- Carries and turns a robot's short arm; its leads pass through the middle, about 3 mm thick, while the arm swings 270°.
- Positions are measured along the shaft from the robot's centre plane, in mm.
- Two bearings, bore 12, at 90 to 95 and 155 to 160, with a loose sleeve between their inner rings.
- Slipping clutch inboard: spacer 85 to 90, friction plates 83 to 85 and 75 to 77, a gear running free between them, then disc springs to 72. The plates turn with the shaft by one flat 5.1 from the centre. The pack needs an adjustable squeeze of 280 to 350 N, set so that it slips at 1.3 N m.
- The arm's hub, 168 to 179, has a 12.2 bore with one flat 5.05 from the centre.
- A child pulls the arm's tip outward with 60 N, 160 from the shaft.
- Quantity: 6,000 a year.

The pull bends the shaft with 60 × 0.16 = 9.6 N m. A 12 mm shaft with a 7 mm bore and one flat has a section modulus of about 134 mm³, so the stress is near 72 MPa. Free-cutting steel carries that easily, and the 7 mm bore leaves the leads room to twist.

It is turned from tube, 122.5 mm long, then the flats are milled and it is blackened. A collar 14.8 mm across, from 160 to 168, is the only shoulder. The outer bearing stops on one side of it and the arm's hub on the other.

Both ends are threaded M12 × 1. The inner nut squeezes the clutch, and the fine thread lets the slip torque be set closely; the outer nut clamps the hub. One flat at each end, 5 mm from the centre, keys the friction plates and the hub. The inner flat runs to 85.5, just past the last plate. Both mouths of the bore are chamfered for the leads.

The part in CadQuery (millimetres):

```python
"""Pod shaft."""

import cadquery as cq

MOUTH = 0.5
POD_SHAFT = (63.5, 75.5, 85.5, 160, 168, 179, 186)  # end, thread, flats, collar from and to, thread, end
POD_FLAT = 5
POD_BORE = 7


def block(x0, x1, y0, y1, z0, z1):
    return cq.Workplane("XY").box(x1 - x0, y1 - y0, z1 - z0, centered=False).translate((x0, y0, z0))


def turned(*points):
    """A solid of revolution about z, from an outline of (r, z)."""
    return cq.Workplane("XZ").polyline(points).close().revolve(360, (0, 0, 0), (0, 1, 0))


def hollow(line, bore):
    """A turned shaft with a bore for cables, chamfered at both mouths."""
    r, z0, z1 = bore / 2, line[0][1], line[-1][1]
    return turned((r, z0 + MOUTH), (r + MOUTH, z0), *line, (r + MOUTH, z1), (r, z1 - MOUTH))


def pod_shaft_line():
    end, _, _, inside, outside, _, tip = POD_SHAFT
    return [(5.3, end), (6, end + 0.7), (6, inside), (7.4, inside), (7.4, outside), (6, outside), (6, tip - 0.7), (5.3, tip)]


end, _, flats, _, outside, _, tip = POD_SHAFT
result = (
    hollow(pod_shaft_line(), POD_BORE)
    .cut(block(POD_FLAT, 7, -7, 7, end, flats))
    .cut(block(POD_FLAT, 6.5, -7, 7, outside, tip))
)
```
